The rotor of our small servo motor needs a core that carries ten magnets and passes their torque to the shaft: 2.23 N m at peak, up to 6000 rpm. You are designing the sheet from which the 24 mm long core is stacked.

The shaft's seat is 17.00 across and ground plain, and the core is pressed on without a key. Each magnet is 7.8 wide with a flat underside, 2.7 thick in the middle and about 2.2 at its edges, and its crown must lie at radius 16.5. It is glued with a 0.1 mm bond line underneath and at both sides. The fitter sets the magnets in turn round the core, so each needs a positive place. The crowns must run true to the shaft, since the air gap is only 0.4 mm. We build 60,000 motors a year, with one core in each.

Forty-eight stamped sheets of 0.5 mm M400-50A make the core. Thin sheet limits the eddy currents that the passing stator teeth induce. Bore and outline are cut in the same stroke, so the magnets' seats run true to the shaft without later machining.

The flats lie at radius 13.7: 16.5 less 2.7 of magnet and 0.1 of glue. Each is 8.0 mm wide, which leaves the 0.1 mm bond at both edges. A rib between each two flats gives every magnet its place. It is only 0.7 mm high, well below the magnet's 2.2 mm edge, so it leads little flux from one magnet to the next. At its foot it is still about 0.86 mm wide, more than the sheet's thickness, so it can be punched.

The bore is 16.94 mm, a 0.06 press on the ground seat. It stretches the bore by about 0.3%, past the sheet's yield, which soft sheet bears, and leaves a grip of at least 100 N/mm². With friction of 0.1 over only 20 of the 24 mm, that holds 90 N m, far above the peak of 2.23. Between bore and flats are 5.2 mm of iron, more than half a magnet's width, and that half is what the return path carries.

CAD program (CadQuery, mm):

```python
"""Rotor lamination."""

import math

import cadquery as cq

SHEET = 0.5
POLES = 10
CORE_FLAT_R = 13.7
MAGNET_W = 7.8
CORE_RIB_H = 0.7
BOND = 0.1
CORE_SEAT_D = 17
CORE_GRIP = 0.06


def rotor_corners():
    """Ten flats for the magnets, with a rib between each two."""
    half = MAGNET_W / 2 + BOND
    flat = [(CORE_FLAT_R + CORE_RIB_H, -half), (CORE_FLAT_R, -half), (CORE_FLAT_R, half), (CORE_FLAT_R + CORE_RIB_H, half)]
    turns = [math.radians(360 / POLES * k) for k in range(POLES)]
    return [
        (x * math.cos(a) - y * math.sin(a), x * math.sin(a) + y * math.cos(a))
        for a in turns
        for x, y in flat
    ]


lamination = (
    cq.Workplane("XY")
    .polyline(rotor_corners())
    .close()
    .extrude(SHEET)
    .faces(">Z")
    .workplane(origin=(0, 0, 0))
    .hole(CORE_SEAT_D - CORE_GRIP)
)

result = lamination
```
